A pin is wanted, 300,000 a year, that stays fixed in the plastic carrier of a breaker's switch while a contact arm and a latch turn on it for 20,000 strokes. Measured from the case's mid-plane, the arm is 2.0 mm thick, centred there, with a 2.5 mm hole; behind it the carrier has a 2.04 mm bore from 1.1 to 5.9 mm, and the case wall follows at 7.4 mm; in front, the latch begins at 1.9 mm and has a 2.5 mm blind bore that ends at 4.7 mm. With the switch on, the arm loads the pin with 23 N at the mid-plane and the latch with 25 N the opposite way, 3.2 mm in front of it.

The pin has to hold the arm without clamping it, carry the latch beyond it and never work loose. Steps in the diameter do this in one piece of cold-headed C10C steel, which is soft enough to be riveted afterwards; zinc protects it.

The arm turns on a length of 2.4 mm diameter between a 3.4 mm collar and a shoulder. This length is 2.2 mm for a 2.0 mm arm. The shoulder bears on the carrier, so riveting the tail can't pinch the arm.

The tail is 2.0 mm thick and fills the 4.8 mm bore. Its end is spread to a head of 2.8 x 0.5 mm, which stays 1.0 mm off the case wall. On the other side of the collar, a 2.4 mm stub 2.8 mm long takes the latch.

Bending is greatest where the tail enters the carrier: 25 x 4.3 - 23 x 1.1 = 82 N mm. Over 0.785 mm³ that is about 105 MPa, which this mild steel bears.

The model, in FreeCAD:

```python
"""Pivot pin. Its shoulder bears on the carrier, so the arm stays free under the collar. The latch sits on the stub.

z points to the front, toward the latch; z = 0 is the collar's face on the arm's side, 1.1 mm in front of the case's mid-plane."""

import FreeCAD as App
import Part
from FreeCAD import Vector

PIN_D = 2
PIVOT_D, PIVOT_L, PIVOT_TAIL, PIVOT_STUB, PIVOT_HEAD, PIVOT_SET = 2.4, 2.2, 4.8, 2.8, (3.4, 0.7), (2.8, 0.5)
PIVOT_SPARE = PIVOT_SET[1] * (PIVOT_SET[0] / PIN_D) ** 2
riveted = True

pin = Part.makeCylinder(PIVOT_HEAD[0] / 2, PIVOT_HEAD[1])
pin = pin.fuse(Part.makeCylinder(PIVOT_D / 2, PIVOT_HEAD[1] + PIVOT_STUB))
z = 0
for diameter, length in ((PIVOT_D, PIVOT_L), (PIN_D, PIVOT_TAIL), PIVOT_SET if riveted else (PIN_D, PIVOT_SPARE)):
    z -= length
    pin = pin.fuse(Part.makeCylinder(diameter / 2, length, Vector(0, 0, z)))

result = pin.removeSplitter()
Part.show(result)
```
